Two side brushes sweep dirt under a robot cleaner, each turned by an upright motor through two gear stages. This part holds the gears and stands on the chassis. One design must serve left and right.

Datum: brush axis at the chassis seat, z up, x toward the middle gear.
- Chassis: a round hole at least 12.2 mm across on the axis; two 2.2 mm screws from below at (30, ±17). Under the middle gear's pin its floor lies at least 3.5 mm below the seat.
- Brush shaft: bronze bush 9 mm across, 10 mm long, from z −6.2.
- Output gear: radius 12.3, z 2 to 6; round its shaft it is hollow from below, to radius 9.4 and z 3.9.
- Middle gear: radius 16.8, z 6.4 to 9, at x 14.4, on a plain 2 mm steel pin that must stay put. The pin's foot is at z −1.8; its top, at z 14.2, locates the lid, which closes over it.
- A lid carrying the motor closes the case at z 11, with two 2.2 mm screws.
- 170 rpm, peak 0.11 N·m; wet dust below.
- 200,000 a year.

The plain pin settles the material. The lid closes over its top, but only its fit grips it, in a 1.94 mm hole 3.4 mm deep. That strains the plastic by 3%, which would crack ABS in time. Nylon takes it.

The case is a tub that follows the two gears, with radii of 14.3 and 19 mm and walls of 1.6 mm. It is symmetrical about the line through both axes, so the same piece fits either side.

Below the floor a spigot 11.8 mm across drops into the chassis hole. It centres the brush and holds the bush, which also rises inside the output gear's rim. Side loads from the bristles therefore meet a long bearing.

Two feet, braced to the tub's wall, take the screws from below. Two ears at x = 4 take the lid's. Everything draws straight up or down, without slides. The mould parts at z 6.5, level with the feet's tops, and from there the outer wall and the ears lean in by 0.6° both upward and downward. If they narrowed only downward from the rim, the wall above each foot's brace would lean out by 0.05 mm, against the draw of the mould's upper half, which has to form it.

The part in CadQuery (millimetres):

```python
"""Brush gear case."""

from math import acos, atan2, cos, degrees, hypot, radians, sin, tan
import cadquery as cq

SIDES = (-1, 1)
DRAFT = 0.6
THIN_WALL = 1.6
PILOT = {1.7: 1.35, 2.2: 1.75, 2.9: 2.3}  # cored holes for the thread-forming screws
BOSS = {2.2: 5, 2.9: 6}


def polar(r, angle, about=(0, 0)):
    return about[0] + r * cos(radians(angle)), about[1] + r * sin(radians(angle))


def both(*spots):
    return [(x, side * y) for x, y in spots for side in SIDES]


PIN_D = 2
PIN_FIT = PIN_D - 0.06
BRUSH_PIN = -1.8
BRUSH_STAGES = ((0.5, 11, 66), (0.4, 12, 60))


def reach(stages):
    """From the first axis of these stages to the last."""
    return sum(m * (a + b) / 2 for m, a, b in stages)


BRUSH_HUB_Z = (10.5, 17.2)
DRIVE_Z = 24.5
DRIVE_DEPTH = 11
DRIVE_END_R = 14.3
DRIVE_BIG_R = 19
DRIVE_CLUSTER = reach(BRUSH_STAGES[1:])
DRIVE_FEET = both((30, 17))
FOOT_H = 6.5
DRIVE_EARS = both((4, 17.5))
BRUSH_SPIGOT = 11.8
BRUSH_BUSH, BRUSH_BUSH_Z = (9, 10), BRUSH_HUB_Z[1] + 1.1 - DRIVE_Z  # reaches up to the middle of the gear's teeth


def prism(outline, z0, z1):
    """The outline at z0, narrowing by the draft toward z1."""
    solid = outline.extrude(abs(z1 - z0), taper=DRAFT)
    if z1 < z0:
        solid = solid.mirror("XY")
    return solid.translate((0, 0, z0))


def hull(*circles):
    """A belt line round circles (x, y, r), given anticlockwise."""
    pairs = list(zip(circles, [*circles[1:], circles[0]]))
    leave = [degrees(atan2(b[1] - a[1], b[0] - a[0]) - acos((a[2] - b[2]) / hypot(b[0] - a[0], b[1] - a[1]))) for a, b in pairs]
    line = cq.Workplane("XY").moveTo(*polar(circles[0][2], leave[-1], circles[0]))
    for k, (a, b) in enumerate(pairs):
        turn = (leave[k] - leave[k - 1]) % 360
        line = line.threePointArc(polar(a[2], leave[k - 1] + turn / 2, a), polar(a[2], leave[k], a))
        line = line.lineTo(*polar(b[2], leave[k], b))
    return line.close()


def posts(spots, r0, r1, z0, z1):
    """Round solids, of radius r0 at z0 and r1 at z1."""
    height, way = abs(z1 - z0), cq.Vector(0, 0, 1 if z1 > z0 else -1)
    if r0 == r1:
        post = cq.Solid.makeCylinder(r0, height, cq.Vector(0, 0, z0), way)
    else:
        post = cq.Solid.makeCone(r0, r1, height, cq.Vector(0, 0, z0), way)
    return cq.Workplane("XY").pushPoints(spots).eachpoint(lambda loc: post.moved(loc))


def boss(spots, d, root, tip, draft=DRAFT):
    """Round posts, d across at the tip."""
    height = abs(tip - root)
    wide = d / 2 + height * tan(radians(draft)) * (height > 3)
    return posts(spots, wide, d / 2, root, tip)


def pilot(spots, size, mouth, end):
    """Drafted holes for thread-forming screws, of the nominal size 3 mm in."""
    return boss(spots, PILOT[size] - 2 * (abs(end - mouth) - 3) * tan(radians(DRAFT)), mouth, end)


def lead_in(spots, d, mouth, way, size=0.3):
    """Chamfers the mouths of holes that run from there up (way 1) or down (-1)."""
    return posts(spots, d / 2 + size, d / 2 - 0.1, mouth, mouth + way * (size + 0.1))


O = [(0, 0)]
CLUSTER = [(DRIVE_CLUSTER, 0)]


def drive_outline(inset=0):
    return hull((0, 0, DRIVE_END_R - inset), (DRIVE_CLUSTER, 0, DRIVE_BIG_R - inset))


# the mould parts level with the feet's tops
case = prism(drive_outline(), FOOT_H, 0).union(prism(drive_outline(), FOOT_H, DRIVE_DEPTH))
for end in (0, DRIVE_DEPTH):
    case = case.union(boss(DRIVE_EARS, BOSS[2.2], FOOT_H, end))
case = case.union(boss(DRIVE_FEET, BOSS[2.2], FOOT_H, 0))
for foot in DRIVE_FEET:
    case = case.union(prism(hull((*foot, 1), (DRIVE_CLUSTER, 0, 3)), FOOT_H, 0))
case = case.cut(prism(drive_outline(THIN_WALL), DRIVE_DEPTH, THIN_WALL))

top = BRUSH_BUSH_Z + BRUSH_BUSH[1] - 0.3
for end in (BRUSH_BUSH_Z, top):
    case = case.union(boss(O, BRUSH_SPIGOT, THIN_WALL / 2, end))
for mouth in (BRUSH_BUSH_Z, top):
    case = case.cut(boss(O, BRUSH_BUSH[0] - 0.1, mouth, -1))

result = (
    case.cut(lead_in(O, BRUSH_BUSH[0], top, -1))
    .union(boss(CLUSTER, BOSS[2.2], BRUSH_PIN - 0.8, 0, draft=0))
    .cut(boss(CLUSTER, PIN_FIT, BRUSH_PIN, THIN_WALL, draft=0))
    .cut(lead_in(CLUSTER, PIN_FIT, THIN_WALL, -1, 0.2))
    .cut(pilot(DRIVE_EARS, 2.2, DRIVE_DEPTH, THIN_WALL))
    .cut(pilot(DRIVE_FEET, 2.2, 0, FOOT_H))
)
```
